A robot's hub motor has a fixed axle of 16 mm with two level flats 14 apart, and this part clamps it from below against a suspension block so that it can neither turn nor tilt. With the axle's centre line as the datum, the block's flat underside is 0.5 mm above it, 40 mm long along the axle, with a seat for the upper flat and four M6 threads, 12 deep, at 11 to each side along the axle and 16 to each side across it. The motor reacts with up to 15 N m, the tyre presses up with 300 N 60 mm outboard of the clamp's middle, and 300 pieces are needed a year.

The screws load this cap far more than the wheel does. Tightened to 7 N m, each M6 pulls about 5.8 kN, or 23 kN for the four. The cap bends over the axle's flat like a short beam.

The flat is 7.75 wide, so half the force acts on a lever of about 14 mm: 164 N m. With 13.5 of metal under the slot, over the full 40 length, that is 135 MPa. Ten would see about 246, near the yield of 6061-T6. So the cap is 20 thick with a slot 6.5 deep.

That slot leaves 1 mm between cap and block, so the screws always close on the axle and never on the block. The preload could resist some 90 N m on the flat, against 15 from the motor.

The outline is 40 by 48 with corners of 3. It is milled from the top in one setting, then turned over and faced to thickness.

The part in FreeCAD (millimetres):

```python
"""Axle cap. Its top lies on z = 0."""

import FreeCAD as App
import Part
from FreeCAD import Vector


def corners(w, h, x=0, y=0):
    return [(x + i * w / 2, y + j * h / 2) for i in (-1, 1) for j in (-1, 1)]


AXLE_D = 16
AXLE_FLATS = 14
CAP = (40, 48, 20)
CAP_CORNER = 3
CAP_GAP = 1
CAP_SCREWS = corners(22, 32)
AXLE_SLOT, AXLE_SEAT = AXLE_D + 0.2, (AXLE_FLATS - CAP_GAP) / 2
CLEAR = {3: 3.4, 4: 4.5, 5: 5.5, 6: 6.6, 10: 10.5}  # holes for screws

cap = Part.makeBox(*CAP, Vector(-CAP[0] / 2, -CAP[1] / 2, -CAP[2]))
upright = [e for e in cap.Edges if abs(e.CenterOfMass.z + CAP[2] / 2) < 1e-6]
cap = cap.makeFillet(CAP_CORNER, upright)

holes = [
    Part.makeCylinder(CLEAR[6] / 2, CAP[2] + 2, Vector(x, y, -CAP[2] - 1))
    for x, y in CAP_SCREWS
]
slot = Part.makeBox(
    CAP[0] + 2, AXLE_SLOT, AXLE_SEAT + 1,
    Vector(-CAP[0] / 2 - 1, -AXLE_SLOT / 2, -AXLE_SEAT),
)
cap = cap.cut(holes).cut(slot)

result = cap
Part.show(result)
```
